- Job: close the top of a delivery robot's tower, shed drips and carry the controls. 800 a year.
- Datum: the middle of the rim's plane, which slopes 12° down to the front; y runs forward in that plane.
- Tower's outline in that plane: y −262 to 273, half width 187 at the rear corners and 211 at the front ones.
- Touch screen, 272 × 190 over its ears, centred at (0, 45). It is put in from above or below, and a frame of 316 × 228 covers its opening.
- Two 16 mm push buttons at (±40, −150).
- A 12 mm key lock at (0, −90); a plate underneath stops its barrel from turning.
- A waterproof 40 mm speaker under (0, 200), stuck to the lid by its gasket, which keeps water out of the tower.
- Four brackets, bonded under the lid's top and screwed to the tower, hold it.
- Wiped with disinfectant, and leaned on by visitors.

The controls need a flat top and the tower needs a rim that sheds water, so the lid is a shallow pan. ABS is pressure formed into a hollow tool, which shapes the visible outer face directly. The wall is 3 mm.

The pan is 41 mm high. Its sides have 4° of draft to leave the tool and roll into the top at a radius of 24 mm, which wipes clean. The rim overhangs the tower all round, by 5 mm at the front and up to 8.5 mm at the middle of the sides, so drips fall outside.

All openings are routed in the flat. The screen's is 278 × 196 mm, 3 mm clear on each side and well inside its frame. The buttons get 16.5 mm holes. The lock's hole is a plain 13 mm circle, because the plate below takes the key's torque. Nineteen 3 mm holes let the speaker through.

The model, in FreeCAD:

```python
"""Lid."""

import math
import FreeCAD as App
import Part
from FreeCAD import Vector

WALL = 3
BACK_R, BACK_CORNER_R, SIDE_R = 750, 105, 2500
FRONT_R, FRONT_CORNER_R = 1000, 65
LID_PLAN, LID_H, LID_R, LID_DRAFT = (194, 217, -269, 278), 41, 24, 4
SCREEN_Y = 45
SCREEN_HOLE = (278, 196)
BUTTON_AT, BUTTON_D = (40, -150), 16
SPEAKER_Y, SPEAKER_PITCH = 200, 6.5
BRAKE_KEY_Y = -90
KEY_HOLE = 13


def sin(degrees):
    return math.sin(math.radians(degrees))


def cos(degrees):
    return math.cos(math.radians(degrees))


def tan(degrees):
    return math.tan(math.radians(degrees))


def pair(x, y):
    return [(x, y), (-x, y)]


def plan_arcs(rear_x, front_x, back, front, radii=(BACK_R, BACK_CORNER_R, FRONT_CORNER_R, FRONT_R)):
    """Centres and radii of the five tangent arcs of a plan's right half: back, rear corner, side, front corner, front."""
    back_r, rear_r, fore_r, front_r = radii
    back_c, front_c = Vector(0, back + back_r, 0), Vector(0, front - front_r, 0)
    rear_c = Vector(rear_x - rear_r, back_c.y - math.sqrt((back_r - rear_r) ** 2 - (rear_x - rear_r) ** 2), 0)
    fore_c = Vector(front_x - fore_r, front_c.y + math.sqrt((front_r - fore_r) ** 2 - (front_x - fore_r) ** 2), 0)
    span, way = (fore_c - rear_c).Length, (fore_c - rear_c).normalize()
    along = ((SIDE_R - rear_r) ** 2 - (SIDE_R - fore_r) ** 2 + span ** 2) / (2 * span)
    side_c = rear_c + way * along + Vector(-way.y, way.x, 0) * math.sqrt((SIDE_R - rear_r) ** 2 - along ** 2)
    return [(back_c, back_r), (rear_c, rear_r), (side_c, SIDE_R), (fore_c, fore_r), (front_c, front_r)]


def plan(arcs, inset=0.0):
    """The closed plan of those arcs, drawn in by inset."""
    ways = [((b[0] - a[0]) if a[1] > b[1] else (a[0] - b[0])).normalize() for a, b in zip(arcs, arcs[1:])]
    ends = [c + way * (r - inset) for (c, r), way in zip(arcs, ways)]
    mid_ways = [Vector(0, -1, 0), *(a + b for a, b in zip(ways, ways[1:])), Vector(0, 1, 0)]
    mids = [c + way.normalize() * (r - inset) for (c, r), way in zip(arcs, mid_ways)]
    right = [p for two in zip(mids, ends) for p in two]
    ring = right[1:] + [mids[-1]] + [Vector(-p.x, p.y, 0) for p in right[::-1]] + [right[1]]
    return Part.Wire([Part.Arc(*ring[k:k + 3]).toShape() for k in range(0, 16, 2)])


LID_ARCS = plan_arcs(*LID_PLAN, radii=(BACK_R, BACK_CORNER_R + 7, FRONT_CORNER_R + 7, FRONT_R))


def dish(arcs, height, radius, draft, inset=0.0, past=0.0):
    """A drafted pan on a plan, its rim at z = 0 and its flat at z = height, with a rolled edge; past runs it on beyond the rim."""
    centre = (height - radius) * tan(draft) + radius / cos(draft)
    roll = [(centre - (radius - inset) * cos(a), height - radius + (radius - inset) * sin(a)) for a in (draft + (90 - draft) * k / 8 for k in range(9))]
    wires = [plan(arcs, d).translated(Vector(0, 0, z)) for d, z in [(inset / cos(draft) - past * tan(draft), -past), *roll]]
    side = Part.makeLoft(wires[:2], False, True)
    edge = Part.makeLoft(wires[1:], False, False, False, 8)
    skin = Part.makeCompound([Part.Face(wires[0]), *side.Faces, *edge.Faces, Part.Face(wires[-1])])
    skin.sewShape()
    return Part.Solid(skin.Shells[0])


def circles(points, d):
    """Cutters for round holes through the lid's flat."""
    return [Part.makeCylinder(d / 2, 12, Vector(x, y, LID_H - 6)) for x, y in points]


def speaker_holes():
    return [(0, SPEAKER_Y)] + [(ring * SPEAKER_PITCH * cos(60 * k / ring), SPEAKER_Y + ring * SPEAKER_PITCH * sin(60 * k / ring)) for ring in (1, 2) for k in range(6 * ring)]


def lid_form(inset=0.0, past=0.0):
    return dish(LID_ARCS, LID_H, LID_R, LID_DRAFT, inset, past)


lid = lid_form().cut(lid_form(WALL, 5))

screen = Part.makeBox(*SCREEN_HOLE, 12, Vector(-SCREEN_HOLE[0] / 2, SCREEN_Y - SCREEN_HOLE[1] / 2, LID_H - 6))
screen = screen.makeFillet(6, [e for e in screen.Edges if e.BoundBox.ZLength > 1])
holes = [screen]
holes += circles(pair(*BUTTON_AT), BUTTON_D + 0.5)
holes += circles([(0, BRAKE_KEY_Y)], KEY_HOLE)
holes += circles(speaker_holes(), 3)
lid = lid.cut(holes)

result = lid
Part.show(result)
```
